The drive box of an orbital welding head, 100 mm wide and reaching from 51 mm above to 87 mm below the spindle's axis, needs an end wall that lines up three units: a bearing cartridge on the axis (40.96 mm spigot 3 mm long, M4 threads on a 51 mm circle), a gear motor 54 mm below it (21.96 mm pilot 2.5 mm long, M3 threads on a 28 mm circle), and in front a nose with the second spindle bearing, M3 threads on a 96 mm circle and two 4 mm dowels 48 mm from the axis, at (41.6, 24) and (−41.6, −24) mm, positive to the left as seen from behind, and up. Each circle has four threads, at 45° to the level. The nose's outline runs round the spindle's axis at 52 mm and round the motor's at 18 mm, with straight flanks between. From the axis, the box has M4 threads at (±42, 43), (±40.5, −40.5) and (±21.5, −80.5) mm; an 86 mm gear turns 1 mm in front of the wall, and an M5 x 0.5 switch must watch it 35 mm off the axis. Tooth force is up to 450 N, and 300 are made a year.

The spindle's two bearings sit in different pieces, one behind this wall and one in front, so their alignment depends on it. The 41 mm seat for the cartridge, the 22 mm seat for the motor and the dowels' holes are therefore cut in one set-up, from 6061 plate. One dowel has a round hole and the other a slot, so that only one sets the position and the other the angle.

The gear passes at 1 mm, so no screw head may stand out under it. Cartridge and motor are held by countersunk screws from the front. An M4 countersink is 2.2 mm deep where it meets its 4.5 mm hole, which leaves 3.8 mm of straight hole in a 6 mm plate. The screws into the box lie outside the nose, where their heads are free.

A fine M5 thread takes the switch right through the plate, so that its distance from the gear can be set. The outline follows the box. The plate is tumbled.

CAD program (FreeCAD, mm):

```python
"""Head front plate. x runs forward, y to the left and z up; the spindle's axis lies at y = 0, z = -101, and the plate's back at x = 117."""

import math
import FreeCAD as App
import Part
from FreeCAD import Vector

SPINDLE_Z = -101
SPINDLE_AT = (0, SPINDLE_Z)
LEAD_IN = 0.5
CLEAR = {3: 3.4, 4: 4.5, 5: 5.5, 6: 6.6, 8: 9, 10: 11, 12: 13, 16: 18}  # ISO 273
SLOT_FIT, SLOT_PLAY = 0.02, 0.5  # a dowel's room across its slot, and each way along it
FORWARD = Vector(1, 0, 0)


def polar(radius, angle, about):
    return about[0] + radius * math.cos(math.radians(angle)), about[1] + radius * math.sin(math.radians(angle))


def bolt_circle(d, count, about):
    return [polar(d / 2, (k + 0.5) * 360 / count, about) for k in range(count)]


def both_sides(half):
    """An outline (y, z, radius) from its half, mirrored in y."""
    return half + [(-y, z, r) for y, z, r in reversed(half)]


def rounded(level, corners):
    """Start, middle and end of the arc at each corner (y, z, radius) of an outline."""
    arcs = []
    points = [Vector(level, y, z) for y, z, r in corners]
    for before, corner, after, (y, z, r) in zip(points[-1:] + points, points, points[1:] + points[:1], corners):
        a, b = (corner - before).normalize(), (after - corner).normalize()
        turn = a.getAngle(b)
        inward = (b - a).normalize()
        leg, rise = r * math.tan(turn / 2), r / math.cos(turn / 2) - r
        arcs.append((corner - a * leg, corner + inward * rise, corner + b * leg))
    return arcs


def outline_face(arcs):
    """A face whose rim runs from arc to arc, with straight lines between them."""
    edges = []
    for arc, following in zip(arcs, arcs[1:] + arcs[:1]):
        edges.append(Part.Arc(*arc).toShape())
        edges.append(Part.LineSegment(arc[2], following[0]).toShape())
    return Part.Face(Part.Wire(edges))


def drill(points, d, depth=7):
    """Round holes from the plate's back."""
    return [Part.makeCylinder(d / 2, depth, Vector(BOX_FRONT, y, z), FORWARD) for y, z in points]


def bore(point, d, depth):
    """A fine-bored seat with a lead-in: H7 at a whole size."""
    lead_in = Part.makeCone(d / 2 + LEAD_IN, d / 2 - LEAD_IN, 2 * LEAD_IN, Vector(BOX_FRONT, *point), FORWARD)
    return drill([point], d, depth) + [lead_in]


def slot(point, datum, d, depth, play=SLOT_PLAY):
    """For a dowel that only clocks the piece: it points at the datum, which is the other dowel or a pilot."""
    angle = math.degrees(math.atan2(point[1] - datum[1], point[0] - datum[0]))
    r = (d + SLOT_FIT) / 2
    arcs = []
    for heading in (angle, angle + 180):
        end = polar(play, heading, point)
        arcs.append([Vector(BOX_FRONT, *polar(r, heading + side, end)) for side in (-90, 0, 90)])
    return [outline_face(arcs).extrude(FORWARD * depth)]


def countersink(points, size):
    r = depth = 1.12 * size  # ISO 10642
    return [Part.makeCone(r, 0, depth, Vector(NOSE_X, y, z), -FORWARD) for y, z in points]


def centres(a, b):
    return a[0] * (a[1] + b[1]) / 2


DOWEL_D = 4
BOX_TOP = -50
BOX_FRONT = 117
NOSE_X = 123
ORBIT_WHEEL, ORBIT_PINION = (1, 84), (1, 24)  # module, teeth
ORBIT_MOTOR_AT = (0, SPINDLE_Z - centres(ORBIT_WHEEL, ORBIT_PINION))
BOX_HALF = [(28, -188, 2), (28, -152, 4), (38, -152, 2), (50, -140, 2), (50, -53, 1), (47, BOX_TOP, 1)]
BOX = both_sides(BOX_HALF)
BOX_SCREWS = [(s * y, z) for y, z in ((42, -58), (40.5, -141.5), (21.5, -181.5)) for s in (1, -1)]
CARTRIDGE_SPIGOT = 41
CARTRIDGE_CIRCLE = 51
NOSE_SCREWS, GEAR_MOTOR_CIRCLE = bolt_circle(96, 4, SPINDLE_AT), 28
NOSE_DOWELS = [polar(48, angle, SPINDLE_AT) for angle in (30, 210)]
HOME_R = 35
HOME_D = 5
HOME_AT = (HOME_R, SPINDLE_Z)

cuts = (
    bore(SPINDLE_AT, CARTRIDGE_SPIGOT, 6.5)
    + bore(ORBIT_MOTOR_AT, 22, 6.5)
    + drill(BOX_SCREWS + bolt_circle(CARTRIDGE_CIRCLE, 4, SPINDLE_AT), CLEAR[4])
    + drill(NOSE_SCREWS + bolt_circle(GEAR_MOTOR_CIRCLE, 4, ORBIT_MOTOR_AT), CLEAR[3])
    + drill(NOSE_DOWELS[:1], DOWEL_D)
    + slot(NOSE_DOWELS[1], NOSE_DOWELS[0], DOWEL_D, 6.5)
    + drill([HOME_AT], HOME_D)
    + countersink(bolt_circle(CARTRIDGE_CIRCLE, 4, SPINDLE_AT), 4)
    + countersink(bolt_circle(GEAR_MOTOR_CIRCLE, 4, ORBIT_MOTOR_AT), 3)
)

part = outline_face(rounded(BOX_FRONT, BOX)).extrude(FORWARD * (NOSE_X - BOX_FRONT))

result = part.cut(cuts).removeSplitter()
Part.show(result)
```
